Seal between a robot's cast upper arm and its flat aluminium cover. The arm works in an operating theatre and is wiped with disinfectant.

- The joint follows the outline round two circles of 136 and 99 mm radius, 450 mm apart.
- The casting's wall is 8 mm wide at the joint. Its top lies 1 mm below the screw bosses, which begin 9 mm inside the outline.
- The cover is screwed hard onto the bosses, so the gap over the wall is always 1 mm.
- The seal must not hold the cover off the bosses.
- Nothing may stick out past the outline.
- It is replaced whenever the cover comes off; 25 a year for new robots.

The gap is fixed at 1 mm, so only the free thickness and the stiffness are left to choose. Solid rubber thick enough to seal a cast wall would push back hard enough to lift the cover between its screws. I use closed-cell silicone sponge, 1.5 mm thick. The joint squeezes it by a third, which takes up the unevenness of wall and cover at a low force, and closed cells do not soak up disinfectant.

It is one closed ring, cut from flat sheet. The outer edge lies 0.5 mm inside the outline, so the squeezed sponge does not bulge out. The inner edge is 9 mm in, where it meets the bosses and is held in place by them. That makes the band 8.5 mm wide, and it covers all but the outer 0.5 mm of the wall. All screws lie inside the ring, so it needs no holes; liquid gasket on the bosses seals the screw holes in the cover.

The model, in CadQuery:

```python
"""Arm gasket."""

import math
import cadquery as cq

UPPER_ARM = 450
COVER_GASKET = 1.5
ARM_R = (136, 99)
ARM_WALL = 9


def polar(centre, radius, angle):
    return (centre[0] + radius * math.cos(math.radians(angle)), centre[1] + radius * math.sin(math.radians(angle)))


def belt(a, ra, b, rb):
    """The outline round two circles."""
    way, spread = math.degrees(math.atan2(b[1] - a[1], b[0] - a[0])), math.degrees(math.acos((ra - rb) / math.dist(a, b)))
    first = [polar(a, ra, way + t) for t in (spread, 180, -spread)]
    second = [polar(b, rb, way + t) for t in (-spread, 0, spread)]
    return (
        cq.Workplane("XY")
        .moveTo(*first[0])
        .threePointArc(first[1], first[2])
        .lineTo(*second[0])
        .threePointArc(second[1], second[2])
        .close()
    )


ARM_ENDS = [(0, 0), (0, UPPER_ARM)]


def arm_outline(inset=0):
    return belt(ARM_ENDS[0], ARM_R[0] - inset, ARM_ENDS[1], ARM_R[1] - inset)


gasket = arm_outline(0.5).extrude(COVER_GASKET).cut(arm_outline(ARM_WALL).extrude(COVER_GASKET))

result = gasket
```
